This part closes a bioreactor base's top, front and back, 350 mm wide and 450 mm deep, to water and ethanol; 300 a year. From the front's middle at bench level (x/y, z up), the top at z 118 bears a 15 kg carrier, a tower over 40 mm ducts at y 320 and 395, a clamp post (M5 at ±12/144) and heating blocks (M5 at ±142/117, ±85/203) with passages, 7 mm at ±142/177, ±146/137, ±146/161, 18 at ±129/196 and 9 at ±109/203; an M4 earth stud is pressed in at 110/410; stirrer magnets couple through it at ±85/145, 11 mm apart. The front takes 12 mm motor bosses at x ±26, ±66, ±106, ±146, alternately z 32 and 52 from the left, with M3 threads at ±13.4, z 31.25 and 52.75; buttons (M6, z 90) over all and pump-locating pins (M4, z 71) over the higher; the back, M8 fittings at x ±20, ±60, ±110, z 60.

Spills land on the top, so top, front and back are one sheet with no seam across the wet face. It is 2 mm 304 stainless steel, laser cut and given four 45° bends of 2 mm inside radius; at 300 a year this needs no press tool.

The stirrer magnets work through the uncut sheet, which takes up 2 of the 11 mm between them. 304 is barely magnetic, but the eddy currents in it are still to be tested.

Front and back reach down to z 12 and stiffen the top's front and rear edges. The button holes end at z 93, 11 mm below the bend, so bending does not pull them out of round.

The pump heads are placed by the pins but must meet the motor spindles. Pin holes of 4.1 mm and boss holes of 12.3 mm are therefore cut in the same pass, with 0.1 and 0.3 mm of play. The other screw and fitting holes have 0.3 to 0.5 mm, but the earth stud's 4 mm hole has none, as the stud is pressed in.

The model, in CadQuery:

```python
"""Deck."""

import cadquery as cq

WIDTH = 350
FLOOR_Z = 12
DECK_Z = 118
BEVEL = 12
DEPTH = 450
T = 2
BEND_R = 2
WET_DUCT_Y, DRY_DUCT_Y, DUCT_D = 320, 395, 40  # hoses and wires pass from tower to plinth
VALVE_X = 60
DRAIN_X = 20
COOLER_X = 110
VALVE_Z = 60
DECK_EARTH_AT = (110, 410)
M3 = 3.4
M5 = 5.5
M6 = 6.3
M8 = 8.3
PLATE_X, PLATE_Z = 86, 48
HEADS = [(-60, -16), (-20, 4), (20, -16), (60, 4)]
PINS = [(x, y + 19) for x, y in HEADS[1::2]]
BUTTON_Z = 90
MOTOR_SCREWS = [(-13.4, 0.75), (13.4, 0.75)]
VESSEL_X = 85
VESSEL_Y = 145
BLOCK_SCREWS = [(57, -28), (0, 58)]
HEATER_AT = (57, 32)
CUTOUT_AT = (44, 51)
SENSOR_AT = (24, 58)
COIL_AT = (61, 4)
COIL_R = 12
JAW_BACK = -23
YOKE = (76, 31, 6)
YOKE_GAP = 10
POST = (45, 12, 127)
POST_SCREW_X = 12
POST_Y = VESSEL_Y + JAW_BACK + YOKE[2] + YOKE_GAP + POST[1] / 2
POST_SCREWS = [(x, POST_Y) for x in (-POST_SCREW_X, POST_SCREW_X)]
DECK_PATH = [(0, FLOOR_Z), (0, DECK_Z - BEVEL), (BEVEL, DECK_Z), (DEPTH - BEVEL, DECK_Z), (DEPTH, DECK_Z - BEVEL), (DEPTH, FLOOR_Z)]
FRONT = cq.Plane.named("XZ")
REAR = cq.Plane.named("XZ", origin=(0, DEPTH - T, 0))
TOP = cq.Plane.named("XY", origin=(0, 0, DECK_Z))
PLATES = [(x, PLATE_Z) for x in (-PLATE_X, PLATE_X)]
PUMPS = [(px + x, pz + y) for px, pz in PLATES for x, y in HEADS]
SPINDLES = [(x, z, 1 if k % 2 else -1) for k, (x, z) in enumerate(PUMPS)]  # every other motor is turned by half a turn
BUTTONS = [(x, BUTTON_Z) for x, _ in PUMPS]
PLATE_PINS = [(px + x, pz + y) for px, pz in PLATES for x, y in PINS]
VALVES, DRAINS = ([(x, VALVE_Z) for x in xs] for xs in ((-VALVE_X, VALVE_X, -COOLER_X), (-DRAIN_X, DRAIN_X, COOLER_X)))  # both blocks, then the coolers


def by_blocks(*places):
    """Places under the left and the right thermal block."""
    return [(side * (VESSEL_X + x), VESSEL_Y + y) for side in (-1, 1) for x, y in places]


def holes(plane, d, places):
    return cq.Workplane(plane).pushPoints(places).circle(d / 2).extrude(-T)


deck = (
    cq.Workplane("YZ", origin=(-WIDTH / 2, 0, 0))
    .polyline(DECK_PATH)
    .close()
    .extrude(WIDTH)
    .edges("|X and (not <Z)")
    .fillet(BEND_R + T)
    .faces("<Z or <X or >X")
    .shell(-T)
)

deck = deck.cut(holes(FRONT, 12.3, PUMPS))
deck = deck.cut(holes(FRONT, M3, [(px + turn * x, pz + turn * y) for px, pz, turn in SPINDLES for x, y in MOTOR_SCREWS]))
legs = [(COIL_AT[0], COIL_AT[1] + y) for y in (-COIL_R, COIL_R)]
for d, places in ((M5, by_blocks(*BLOCK_SCREWS) + POST_SCREWS), (7, by_blocks(HEATER_AT, *legs)), (18, by_blocks(CUTOUT_AT)), (9, by_blocks(SENSOR_AT)),
                  (DUCT_D, [(0, WET_DUCT_Y), (0, DRY_DUCT_Y)]), (4, [DECK_EARTH_AT])):
    deck = deck.cut(holes(TOP, d, places))
deck = deck.cut(holes(REAR, M8, VALVES + DRAINS))
deck = deck.cut(holes(FRONT, 4.1, PLATE_PINS))
deck = deck.cut(holes(FRONT, M6, BUTTONS))

result = deck
```
